Lid for the screw well on the front of a robot's hip. Six screws in the well carry the leg, and service must reach them.

Datum: the hip roll axis is x, pointing forward; z is up.

- **Well:** round about the axis, 55 mm wide at its floor at x 48, widening by 1° a side toward the front.
- **Inside it:** screw heads up to x 53, and a cable that crosses low down, up to x 56.
- **Surrounding surface, to be met flush:** on the centre line it is at x 73 where z is −25, x 69 at z 0 and about x 66 at z 27. It falls away by some 5 mm toward the sides of the well.

There is no load but an occasional knock. The lid must come off without damage to the paint around it. Silver. We need 4,000 a year.

A lid with screws would need bosses in a well that is full already. I use a plain plug, held by a film of peelable silicone round its edge, which service can cut and pull.

It is moulded in PC-ABS and painted silver like the hip. The front follows the hip's surface, so the shape runs on without a step. The back lies 2.5 mm behind it. That is thick enough for the edge to stand upright in the well and hold the silicone, and the back stays well in front of the cable at x 56.

The edge has the same 1° taper as the well, so the lid drops in easily. The taper also serves as draft, since the mould opens along x. The edge stands 0.3 mm inside the well all round, to leave room for the silicone: its cone is 54.4 mm wide at x 48, against the well's 55 mm. With an edge as wide as the well, a film of only 0.1 mm all round would hold the lid 0.1 / tan 1° = 5.7 mm proud. With this gap the taper doesn't stop the lid, so low-tack tape across the joint holds it flush until the silicone has set. The curved front is flush in one position only, so a turned lid shows at once.

The model, in CadQuery:

```python
"""Hip cap."""

import math
import cadquery as cq

DRAFT = 1.5
SLOPE = math.tan(math.radians(DRAFT))
SEAM = 0.1  # a form's solid starts this far in front of its base plane

HIP_YAW_AT = cq.Vector(25, 0, -124)
HIP_ROLL_FACE = 43
KNEE_CAP = 55
LEG_CHEEK = 5
CAP_GAP = 0.3  # room for the silicone, all round the lid
HIP_SHIELD_ROWS = [(-123, -47, 47, 49, 3), (-90, -47.5, 47.5, 51, 3), (-55, -47, 47, 50, 3), (-25, -45, 45, 48, 3), (0, -42, 42, 44, 3)]
HIP_SHIELD_END = 49


def gaps(rows):
    return [math.hypot(b[0] - a[0], max(abs(v - u) for u, v in zip(a[1:4], b[1:4]))) for a, b in zip(rows, rows[1:])]


def between(rows, keys, key):
    k = min(max(sum(v <= key for v in keys), 1), len(rows) - 1)
    t = min(max((key - keys[k - 1]) / (keys[k] - keys[k - 1]), 0), 1)
    return [u + (v - u) * t for u, v in zip(rows[k - 1], rows[k])]


def rounded(row, length):
    """Rows that close a form beyond this row."""
    s, a0, a1, depth, n = row
    middle, half = (a0 + a1) / 2, (a1 - a0) / 2
    turns = [math.radians(a) for a in (8, 16, 25, 35, 45, 55, 64, 72, 78, 83)]
    return [(s + length * math.sin(t), middle - half * math.cos(t), middle + half * math.cos(t), depth * (1 - math.sin(t) ** n) ** (1 / n), n) for t in turns]


def faired(rows, end):
    """Close rows on curves that pass through the given ones and never overshoot them."""
    rows = rows + rounded(rows[-1], end)
    steps = gaps(rows)
    rates = [[(v - u) / h for u, v in zip(a, b)] for a, b, h in zip(rows, rows[1:], steps)]
    slopes = [rates[0], *([2 * p * q / (p + q) if p * q > 0 else 0 for p, q in zip(a, b)] for a, b in zip(rates, rates[1:])), rates[-1]]
    out = []
    for k, h in enumerate(steps):
        count = math.ceil(2 * h)
        for t in (i / count for i in range(count)):
            out.append([(1 + 2 * t) * (1 - t) ** 2 * a + t * (1 - t) ** 2 * h * p + t * t * (3 - 2 * t) * b + t * t * (t - 1) * h * q
                        for a, b, p, q in zip(rows[k], rows[k + 1], slopes[k], slopes[k + 1])])
    return out + [list(rows[-1])]


def inset(rows, wall):
    """The faired rows, moved in by wall."""
    if not wall:
        return rows
    places = [r[0] for r in rows]
    ball = [(wall * math.sin(t), wall * math.cos(t)) for t in (math.radians(a) for a in range(-80, 81, 8))]
    first, last = places[0] + wall, places[-1] - wall
    out = []
    for s in [first, *(s for s in places if first + 0.01 < s < last - 0.01), last]:
        near = [(between(rows, places, s + ds), dn) for ds, dn in ball]
        out.append([s, max(r[1] + dn for r, dn in near), min(r[2] - dn for r, dn in near), min(r[3] - dn for r, dn in near), between(rows, places, s)[4]])
    return [r for r in out if r[2] - r[1] > 5 and r[3] > 3]


def lofted(rows, wall, parting):
    """A form as a smooth solid. Its sides and square ends lean in by the draft."""
    rows = inset(rows, wall)
    run = [0]
    for gap in gaps(rows):
        run.append(run[-1] + gap)
    middle, half = (rows[0][0] + rows[-1][0]) / 2, (rows[-1][0] - rows[0][0]) / 2

    def section(s, a0, a1, depth, n):
        full, centre, wide = min((0.5 ** (1 / n) - 0.5) / 0.375, 0.995), (a0 + a1) / 2, (a1 - a0) / 2
        top = wide - min(SLOPE * depth, 0.3 * wide)
        knee = wide + (top - wide) * full
        net = [(wide, SEAM), (knee, full * depth), (full * top, depth), (-full * top, depth), (-knee, full * depth), (-wide, SEAM)]
        poles = [cq.Vector(parting + h, centre + a, s - SLOPE * h * (s - middle) / half) for a, h in net]
        # a cubic from foot to foot, through the middle of the crown
        crown = cq.Edge.makeSpline(
            [poles[0], (poles[2] + poles[3]) * 0.5, poles[5]],
            tangents=[(poles[1] - poles[0]) * 6, (poles[3] - poles[2]) * 3, (poles[5] - poles[4]) * 6],
            parameters=[0, 0.5, 1],
            scale=False,
        )
        return cq.Wire.assembleEdges([crown, cq.Edge.makeLine(poles[-1], poles[0])])

    count = min(max(round(run[-1] / 7), 6), 36)
    return cq.Solid.makeLoft([section(*between(rows, run, run[-1] * k / count)) for k in range(count + 1)])


def cone(at, up, d, height, slope):
    """Diameter d at its foot; it widens with a positive slope."""
    return cq.Solid.makeCone(d / 2, d / 2 + slope * height, height, at, up)


def hip_cap():
    """Flush lid of the well over the hip roll flange, set in peelable silicone."""
    rows = faired(HIP_SHIELD_ROWS, HIP_SHIELD_END)
    outer, inner = (lofted(rows, wall, HIP_YAW_AT.x) for wall in (0, 2.5))
    outline = cone(cq.Vector(HIP_ROLL_FACE + LEG_CHEEK, 0, 0), cq.Vector(1, 0, 0), KNEE_CAP - 2 * CAP_GAP, 35, SLOPE * 2 / 3)
    return cq.Workplane(obj=outline).intersect(cq.Workplane(obj=outer), clean=False).cut(cq.Workplane(obj=inner), clean=False)


result = hip_cap()
```
